A welding robot's arm turns on this fixed foot about a vertical axis. Heights are from the mounting face, angles from straight ahead.
- Three M16 bolts, 262 mm from the axis at 0° and ±123°; the rear two have 25 mm locating sleeves.
- A reducer output, 170 mm across, seats at 165 mm height with nine M12 threads on a 136 mm circle. A 70 mm cable tube passes its centre, oil-tight.
- Below lies a cable coil 360 mm across, fitted from beneath. Its fixed clamp hangs on two M6 screws 54 mm apart, 160 mm from the axis at 140° to the left, at 72 mm height. A bottom plate 434 mm across closes the room, 6 mm above the mounting face, with six M5 screws on a 416 mm circle.
- An M5 earth screw sits inside the rear box. A calibration tool screws into an M8 thread on the skirt, 200 mm from the axis at 102° to the left, at 130 mm height.
- A connector plate, 204 × 168 mm, closes the rear, 345 mm behind the axis.
- An end stop swings on a 20 mm shoulder screw with M16 thread, 318 mm behind the axis at 186 mm height. Its two buffers, on M10 studs, seat 262 mm behind, 84 mm to either side, 198.5 mm high and 16° askew, and take blows of 60 kN.
- Overturning moment 3.3 kN m.
- The reducer's oil must drain.
- 1,500 a year.

The 60 kN blow on the buffers chooses the material: ductile iron bends where grey iron would crack. The buffer lugs are cast on, so the force goes straight into the body. One sand core forms the coil's room, open below, and the box behind it.

The skirt is about 9 mm thick above its rim. The feet are 45 mm thick under the bolts, and the face between them is relieved by 1 mm, so the base stands on three lands and can't rock.

Under the reducer, the deck is machined on both sides to 25 mm. The nine screws come from below, and O-ring grooves at the tube's bore and under the reducer keep the oil in. A drilled passage beside the tube leads the oil out to a plug at the deck's edge.

The stop's shoulder stands 14 mm deep in a bored seat, so the bore takes the side force and the thread only clamps. Most machined faces carry 3 mm of stock.

The model, in CadQuery:

```python
"""Base."""

import math
import cadquery as cq

STOCK = 3  # on the machined faces of sand castings
DRAFT = 1.5
LEAD = 0.5  # lead-in chamfer
CORD, CORD_ROOM, CORD_DEEP = 2, 1.6, 2.6  # O-rings and their grooves
CORD_LEAD, CORD_ANGLE, CORD_EDGE = 1.2, 20, 0.2  # a groove's lead-in to ISO 3601-2: length, angle, and the radius of its two edges
PITCH = {2.5: 0.45, 3: 0.5, 4: 0.7, 5: 0.8, 6: 1, 8: 1.25, 10: 1.5, 12: 1.75, 16: 2}
CLEAR = {3: 3.4, 4: 4.5, 5: 5.5, 6: 6.6, 8: 9, 10: 11, 12: 13.5, 16: 18.5}
CENTRE = ((0, 0),)


def top(z, x=0, y=0):
    return cq.Plane((x, y, z), (1, 0, 0), (0, 0, 1))


def under(z, x=0, y=0):
    return cq.Plane((x, y, z), (1, 0, 0), (0, 0, -1))


def front(x, y=0, z=0):
    return cq.Plane((x, y, z), (0, 1, 0), (1, 0, 0))


def back(x, y=0, z=0):
    return cq.Plane((x, y, z), (0, -1, 0), (-1, 0, 0))


def offset(face, d):
    """A plane moved along its normal."""
    return cq.Plane(face.origin + face.zDir * d, face.xDir, face.zDir)


def polar(r, angle, about=(0, 0)):
    return about[0] + r * math.cos(math.radians(angle)), about[1] + r * math.sin(math.radians(angle))


def ring(d, count, start=0):
    return [polar(d / 2, start + 360 * k / count) for k in range(count)]


def grid(us, vs):
    return [(u, v) for u in us for v in vs]


def oblong(u0, u1, v0, v1, r):
    """A rectangle with round corners, as the circles that an outline is drawn round."""
    return [(u, v, r) for u, v in grid((u0 + r, u1 - r), (v0 + r, v1 - r))]


# A cut is a tuple: kind, face, d, depth, at, above, lead, pitch


def faced(face, circles, above=STOCK + 3):
    return "face", face, 0, 0, circles, above, 0, 0


def seat(face, d, depth, at=CENTRE, lead=LEAD):
    """An H7 bore with a flat floor."""
    return "seat", face, d, depth, at, 0, lead, 0


def pocket(face, d, depth, at=CENTRE, above=0):
    return "pocket", face, d, depth, at, above, 0, 0


def drilled(face, d, depth, at=CENTRE):
    return "drill", face, d, depth, at, 0, 0, 0


def tapped(face, m, depth, at=CENTRE, pitch=None):
    return "tap", face, m, depth, at, 0, 0, pitch or PITCH[m]


def zero_marks(*faces):
    """Drilled spots, which stand opposite those of the next link when the axis is at zero"""
    return [drilled(offset(face, 1), 3, 1.8) for face in faces]


def gland(face, d):
    """The groove of an O-ring that comes in on a pilot of diameter d, and its lead-in."""
    groove_d = d + 2 * CORD_ROOM
    return [pocket(face, groove_d, CORD_DEEP), ("cone", face, groove_d, CORD_LEAD, CENTRE, 0, 0, 0)]


REDUCER_1_OUT, REDUCER_1_HUB, REDUCER_1_HUB_HOLES = 47, 170, ring(136, 9)
HUB_RECESS = 4
TRUNK_CLAMP_HOLES = grid((-27, 27), (0,))
FOOT_R, FOOT_ANGLES, FOOT_H = 262, (0, 123, -123), 45
FEET = [polar(FOOT_R, a) for a in FOOT_ANGLES]
SLEEVE_D, SLEEVE_IN = 25, 8  # guide sleeves in the rear feet
BASE_SKIRT = [(0, -40), (236, -40), (229, 100, 32), (152, 150, 20), (147, 162, 5), (96, 164), (94, 172), (0, 172)]  # radius, z, fillet
BASE_ROOM = [(0, -40), (196, -40), (198, -STOCK), (199, 20), (223, 28, 8), (220, 94, 24), (150, 138, 20), (0, 137)]
FOOT_TOP = 148
FOOT_ROWS = [(z, [(x, 0, r), (root, half, 14), (root, -half, 14)]) for z, x, r, root, half in (
    (-16, FOOT_R + 1, 36, 150, 76), (38, FOOT_R - 3, 35, 140, 70), (92, 232, 31, 120, 60), (FOOT_TOP, 150, 24, 90, 44))]
BOX_X, BOX_FRONT, BOX_HALF, BOX_H, BOX_NECK = -345, -214, 114, 186, 138
BOX_CEILING = 152
BOX_MOUTH = oblong(-86, 86, 22, BOX_CEILING, 12)
RELIEF = 1
RELIEFS = [*([(*polar(222, a / 2 + b), 26) for b in range(-36, 37, 18)] for a in FOOT_ANGLES[1:]), oblong(BOX_X - 14, -188, -170, 170, 26)]
DECK_Z, REDUCER_1_Z = 140, 212  # underside of the deck; the reducer's seat in the frame
CARRIER_1_Z = REDUCER_1_Z - REDUCER_1_OUT
BOTTOM_D = 434
BOTTOM_IN = 6
BOTTOM_SCREWS = ring(416, 6, 30)
TRUNK_R, TRUNK_ANGLE, TRUNK_Z = 160, 140, 72  # the fixed clamp of the harness
TRUNK_PAD = cq.Plane((*polar(TRUNK_R, TRUNK_ANGLE), TRUNK_Z), (*polar(1, TRUNK_ANGLE), 0), (0, 0, -1))
PLATE_FACE = back(BOX_X)
PLATE_SCREWS = [*grid((-94, 94), (16, 90, 164)), (0, 14), (0, 166)]
TUBE_D = 70
TUBE_SCREWS = ring(90, 3, 60)
DOG_FACE = top(BOX_H, -318)
DOG_T = 25
DOG_PAD = 24
DOG_PIVOT, DOG_PIVOT_IN, DOG_M, DOG_THREAD = 20, 14, 16, 22
STOP_BUFFER_M = 10
STOP_SEAT_X, STOP_SEAT_Y, STOP_SKEW, STOP_FLOOR = -262, 84, 16, 168  # the buffers lie in a trough, square to the end stop's flank once it has squeezed them by about 5 mm
STOP_SEATS = [cq.Plane((STOP_SEAT_X, hand * STOP_SEAT_Y, BOX_H + DOG_T / 2), (0, 0, 1), (*polar(1, hand * (STOP_SKEW - 90)), 0)) for hand in (1, -1)]
STOP_TROUGH = [(x, hand * y, 10) for x, y in ((-276, 64), (-200, 86)) for hand in (1, -1)]
STOP_TROUGH_DRAFT = 3
STOP_LUG = [(STOP_FLOOR - 4, [(-330, 98, 12), (-236, 98, 12), (-312, 76, 12)]), (224, [(-286, 99, 10), (-246, 99, 10), (-280, 86, 10)])]  # z, outline
STOP_BUFFER_CUTS = [tapped(cq.Plane(offset(face, -30).origin, face.xDir, face.zDir * -1), STOP_BUFFER_M, 33) for face in STOP_SEATS]
CARRIER_RING = 95  # the O-ring under the reducer's carrier
DRAIN_ANGLE, DRAIN_R, DRAIN_OUT, DRAIN_Z = 260, 42, 159, 154
DRAIN_M, DRAIN_PITCH, DRAIN_PLUG_L = 12, 1.5, 10
DRAIN_FACE = cq.Plane((*polar(DRAIN_OUT, DRAIN_ANGLE), DRAIN_Z), (0, 0, 1), (*polar(1, DRAIN_ANGLE), 0))
DRAIN_CUTS = [drilled(DRAIN_FACE, DRAIN_M - DRAIN_PITCH, DRAIN_OUT - DRAIN_R - 1), tapped(DRAIN_FACE, DRAIN_M, DRAIN_PLUG_L + 2, pitch=DRAIN_PITCH),
              drilled(top(CARRIER_1_Z), 8, CARRIER_1_Z - DRAIN_Z + 2, [polar(DRAIN_R, DRAIN_ANGLE)])]
EARTH_FACE = back(BOX_X + 14, 72, 136)
SKIRT_BOSS = top(130, *polar(200, 102))  # it takes the calibration tool, and a screw blanks it
BASE_PAD_CUTS = [tapped(TRUNK_PAD, 6, 16, TRUNK_CLAMP_HOLES), tapped(SKIRT_BOSS, 8, 14)]
BASE_MARKS = zero_marks(cq.Plane((0, 165, 141.5), (1, 0, 0), (0, *polar(1, 57))))
BASE_CUTS = [
    faced(under(0), [*((*p, 42) for p in FEET), (0, 0, 238), (BOX_X, BOX_HALF, 8), (BOX_X, -BOX_HALF, 8)]),
    *(faced(under(RELIEF), circles, RELIEF + 1) for circles in RELIEFS),
    pocket(under(0), BOTTOM_D + 2, BOTTOM_IN), tapped(under(BOTTOM_IN), 5, 9, BOTTOM_SCREWS),
    drilled(under(0), CLEAR[16], FOOT_H + STOCK + 1, FEET), seat(under(0), SLEEVE_D, SLEEVE_IN + 1, FEET[1:]),
    pocket(under(DECK_Z), 164, 0, above=STOCK + 1), tapped(under(DECK_Z), 5, 12, TUBE_SCREWS), *gland(under(DECK_Z), TUBE_D),
    faced(TRUNK_PAD, oblong(-38, 36, -15, 15, 11)),
    faced(top(CARRIER_1_Z + HUB_RECESS), [(0, 0, 98)]), seat(top(CARRIER_1_Z + HUB_RECESS), REDUCER_1_HUB, HUB_RECESS),
    seat(top(CARRIER_1_Z), TUBE_D, CARRIER_1_Z - DECK_Z), drilled(top(CARRIER_1_Z), CLEAR[12], 27, REDUCER_1_HUB_HOLES),
    pocket(top(FOOT_H), 38, 0, FEET, STOCK + 1),
    faced(DOG_FACE, [(0, 0, DOG_PAD + 2)]), seat(DOG_FACE, DOG_PIVOT, DOG_PIVOT_IN), tapped(offset(DOG_FACE, -DOG_PIVOT_IN), DOG_M, DOG_THREAD + 3),
    *(faced(cq.Plane((face.origin.x, face.origin.y, STOP_FLOOR), face.zDir, (0, 0, 1)), oblong(0, 26, -40, 40, 11), 60) for face in STOP_SEATS),
    pocket(top(CARRIER_1_Z), CARRIER_RING + 2 * CORD, CORD_ROOM), pocket(EARTH_FACE, 22, 0, above=STOCK), tapped(EARTH_FACE, 5, 13),
    faced(PLATE_FACE, oblong(-BOX_HALF - 2, BOX_HALF + 2, -2, BOX_H + 2, 2)), tapped(PLATE_FACE, 5, 10, PLATE_SCREWS)]


def outline(circles):
    """A band drawn taut round circles (u, v, radius)."""
    if len(circles) == 1:
        u, v, r = circles[0]
        return cq.Workplane("XY").moveTo(u, v).circle(r)
    here, angle = max(circles, key=lambda c: c[0] + c[2] + 1e-6 * c[1]), 1e-6
    spans = []
    while not spans or angle < spans[0][2] + 2 * math.pi - 1e-6:
        turns = [((math.atan2(c[1] - here[1], c[0] - here[0]) - math.acos((here[2] - c[2]) / d) - angle + 1e-9) % (2 * math.pi), c)
                 for c in circles if (d := math.dist(c[:2], here[:2])) > abs(here[2] - c[2]) + 1e-9]
        turn_by, there = min(turns)
        angle += turn_by - 1e-9
        spans.append((here, there, angle))
        here = there
    first, _, start = spans[0]
    band = cq.Workplane("XY").moveTo(*polar(first[2], math.degrees(start), first))
    for (_, b, start), (_, _, end) in zip(spans, spans[1:]):
        q, m, r = (polar(b[2], math.degrees(t), b) for t in (start, (start + end) / 2, end))
        band = band.lineTo(*q).threePointArc(m, r)
    return band.close()


def profile(points):
    """A closed face through points (u, v), with a fillet where a third number is given."""
    face = cq.Face.makeFromWires(cq.Wire.makePolygon([cq.Vector(*p[:2]) for p in points], close=True))
    for u, v, r in (p for p in points if len(p) > 2):
        corner = min(face.Vertices(), key=lambda q: math.dist(q.toTuple(), (u, v, 0)))
        face = face.fillet2D(r, [corner])
    return face


def placed(body, face):
    """A body drawn on XY, moved to a plane."""
    return cq.Workplane(obj=body.val().moved(cq.Location(face)))


def turned(body, angle):
    return body.rotate((0, 0, 0), (0, 0, 1), angle)


def spun(points):
    """A half section (radius, z, fillet) revolved about z."""
    section = profile(points).moved(cq.Location(cq.Plane.named("XZ")))
    return cq.Workplane(obj=cq.Solid.revolve(section, 360, cq.Vector(0, 0, 0), cq.Vector(0, 0, 1)))


def slab(face, circles, height, edge=0, draft=DRAFT):
    """A drafted pad on a face, its top edge rounded."""
    pad = outline(circles).extrude(height, taper=draft)
    if edge:
        pad = pad.faces(">Z").edges().fillet(edge)
    return placed(pad, face)


def prism(face, circles, height):
    return placed(outline(circles).extrude(height), face)


def lofted(rows, ruled=False):
    """A body through outlines, each given as z and circles."""
    wires = [outline(circles).val().moved(cq.Location(top(z))) for z, circles in rows]
    return cq.Workplane(obj=cq.Solid.makeLoft(wires, ruled))


def cone_section(d, depth):
    """The half section of a lead-in, from the face to the groove's wall, with both edges rounded."""
    r, flare = d / 2, depth * math.tan(math.radians(CORD_ANGLE))
    low, wide = -depth - CORD_EDGE, r + flare + CORD_EDGE
    return [(0, low), (r, low), (r, -depth, CORD_EDGE), (r + flare, 0, CORD_EDGE), (wide, 0), (wide, CORD_EDGE), (0, CORD_EDGE)]


def cutter(cut):
    """What a machined feature takes away."""
    kind, face, d, depth, at, above, lead, pitch = cut
    if kind == "face":
        return [prism(face, at, above).val()]
    if kind == "cone":
        tool = spun(cone_section(d, depth))
    else:
        r = d / 2
        mouth = [(r + lead, 0), (r, -lead)] if lead else [(r, above)]
        end = [(0, -depth)]
        if kind == "drill":
            end = [(0, -depth - 0.3 * d)]
        if kind == "tap":
            core_d, deep = round(d - pitch + 0.01, 1), depth + 2 * pitch
            end = [(core_d / 2, -depth), (core_d / 2, -deep), (0, -deep - 0.3 * core_d)]
        tool = spun([(0, above), *mouth, (r, -depth), *end])
    return [tool.val().moved(cq.Location(face) * cq.Location(cq.Vector(*p))) for p in at]


def machine(body, cuts):
    """Faces first, then bores and pockets, then holes."""
    for kinds in (("face",), ("pocket",), ("seat", "cone"), ("drill", "tap")):
        tools = [tool for cut in cuts if cut[0] in kinds for tool in cutter(cut)]
        body = cq.Workplane(obj=body.val().cut(*tools).clean())
    return body


def blend(body, other, radius):
    """Adds a body, with a fillet where it meets what is there."""
    old = cq.Compound.makeCompound(body.edges().vals() + other.edges().vals())

    def is_new(edge):
        return cq.Vertex.makeVertex(*edge.positionAt(0.5).toTuple()).distance(old) > 1e-3

    return body.union(other).edges().filter(is_new).fillet(radius).clean()


def base_skin():
    foot = lofted(FOOT_ROWS)
    skin = turned(spun(BASE_SKIRT), 60)
    for a in FOOT_ANGLES:
        skin = blend(skin, turned(foot, a), 10)
    skin = blend(skin, slab(top(-16), oblong(BOX_FRONT - 40, -110, -BOX_HALF + 8, BOX_HALF - 8, 22), BOX_NECK + 16, 14), 10)
    skin = skin.cut(cq.Workplane(top(-STOCK)).rect(900, 900).extrude(-50))
    bolt_room = slab(under(FOOT_TOP), [(FOOT_R, 0, 27), (FOOT_R + 50, 0, 44)], FOOT_TOP - FOOT_H - 2, 3, 2)  # room for the bolts
    for a in FOOT_ANGLES:
        skin = skin.cut(turned(bolt_room, a))
    skin = skin.union(slab(top(-STOCK), oblong(BOX_X - 30, BOX_FRONT, -BOX_HALF - 2, BOX_HALF + 2, 22), BOX_H + 1, 10))
    flare = (BOX_H - STOP_FLOOR) * math.tan(math.radians(STOP_TROUGH_DRAFT))
    skin = skin.cut(lofted([(STOP_FLOOR - 1, STOP_TROUGH), (BOX_H - 1, [(x, y, r + flare) for x, y, r in STOP_TROUGH])], True))
    for hand in (1, -1):
        skin = skin.union(lofted([(z, [(x, hand * y, r) for x, y, r in circles]) for z, circles in STOP_LUG], True))
    return (
        skin.union(slab(offset(DOG_FACE, -STOCK), [(0, 0, DOG_PAD)], 2 * STOCK))
        .union(slab(offset(SKIRT_BOSS, -28), [(0, 0, 12)], 28, 3))
        .union(turned(slab(top(DRAIN_Z - 13), oblong(110, DRAIN_OUT, -16, 16, 5), 26, 3), DRAIN_ANGLE))
    )


def base_core():
    core_print = slab(top(-STOCK), oblong(BOX_X - 45, BOX_X + 20, -BOX_HALF - 10, BOX_HALF + 10, 4), BOX_H + 12, draft=1).intersect(
        prism(back(BOX_X - STOCK), oblong(-150, 150, -20, 220, 5), 60))
    x, y, z = EARTH_FACE.origin.toTuple()
    return (
        spun(BASE_ROOM)
        .union(prism(front(BOX_X - 10), BOX_MOUTH, 40))
        .union(prism(front(BOX_X + 16), oblong(-102, 102, 10, BOX_CEILING, 14), BOX_FRONT - BOX_X - 32))
        .union(prism(front(BOX_FRONT - 30), oblong(-92, 92, 12, BOX_NECK - 12, 14), 100))
        .union(core_print)
        .cut(slab(offset(TRUNK_PAD, -75), oblong(-37, 37, -13, 13, 10), 75 + STOCK))
        .cut(prism(front(x - 2), [(y, z, 9), (y + 32, z, 9), (y, z + 20, 9), (y + 32, z + 20, 9)], 22))
    )


cuts = BASE_CUTS + BASE_PAD_CUTS + STOP_BUFFER_CUTS + DRAIN_CUTS + BASE_MARKS
casting = base_skin().cut(base_core())

result = machine(casting, cuts)
```
